- Turns with an air actuator's rear shaft and ends each stroke by hitting a steel block.
- Datum: the actuator's back face.
- Shaft: soft stainless, yield about 205 MPa, 3.98 mm across; a flat 1.5 mm from the axis runs from 1.2 to 8.
- Two stop blocks, from 1.2 to 6, between radii 3.8 and 8.65, with radial faces and inner corners rounded by 2 mm. At full swing, with zero untrimmed, their faces are 210 degrees apart, and the lever must turn 180 between them. At half swing the shaft's flat faces the middle of that gap.
- Around it: a fixed bore of 17.5 mm. Above it: a fixed web at 6.
- Peak torque when a stroke ends: 0.4 N m, in both directions.
- 300 a year, dry, at 5 to 60 °C.

The soft shaft is the weak partner here, so the lever is made as thick as the space allows: 4.6 mm, with 0.2 mm left below the web. The peak pressure on the flat is then 3 x 400 / (1.31² x 4.6) = 152 MPa, under the shaft's 205. At half the thickness it would be twice that, and the flat would yield.

A broached D hole fits the flat. Retaining compound takes up the last hundredths of play, which repeated knocks would otherwise widen.

The arm is a 30 degree sector, which is what 210 less 180 leaves. Its radial sides meet the blocks' radial faces flat. It reaches 8.3 mm, 0.45 short of the bore. The hub is 7 mm across and passes the blocks with 0.3 mm.

It is milled from 42CrMo4 bar for hard-wearing faces. The roots have 2.3 mm radii, which suit the cutter, spread the bending and clear the blocks' rounded corners.

The part in CadQuery (millimetres):

```python
"""Stop lever. Z = 0 is its underside, 1.2 mm above the actuator's back face; Z points away from the actuator."""

import math
import cadquery as cq

PLAY = 0.04
SPINDLE_D = 4
FLAT_DEEP = 0.5
LEVER_D, LEVER_R, LEVER_T, LEVER_ANGLE = 7, 8.3, 4.6, 30
CORNER_R = 0.3
ROOT_R = 2.3


def polar(r, angle):
    return r * math.cos(math.radians(angle)), r * math.sin(math.radians(angle))


def sector(r, angle):
    return (
        cq.Workplane("XY")
        .lineTo(*polar(r, -angle / 2))
        .threePointArc((r, 0), polar(r, angle / 2))
        .close()
    )


def d_hole():
    """The shaft's section with its flat, 0.02 mm larger all round."""
    r = (SPINDLE_D + PLAY / 2) / 2
    flat_x = (SPINDLE_D + PLAY) / 2 - FLAT_DEEP
    flat_y = math.sqrt(r**2 - flat_x**2)
    return (
        cq.Workplane("XY")
        .moveTo(flat_x, flat_y)
        .threePointArc((-r, 0), (flat_x, -flat_y))
        .close()
    )


lever = (
    cq.Workplane("XY")
    .circle(LEVER_D / 2)
    .extrude(LEVER_T)
    .union(sector(LEVER_R, LEVER_ANGLE).extrude(LEVER_T))
)
lever = lever.edges("|Z").edges(">X").fillet(CORNER_R)
lever = lever.edges("|Z").edges("<X").fillet(ROOT_R)
lever = lever.cut(d_hole().extrude(LEVER_T))

result = lever
```
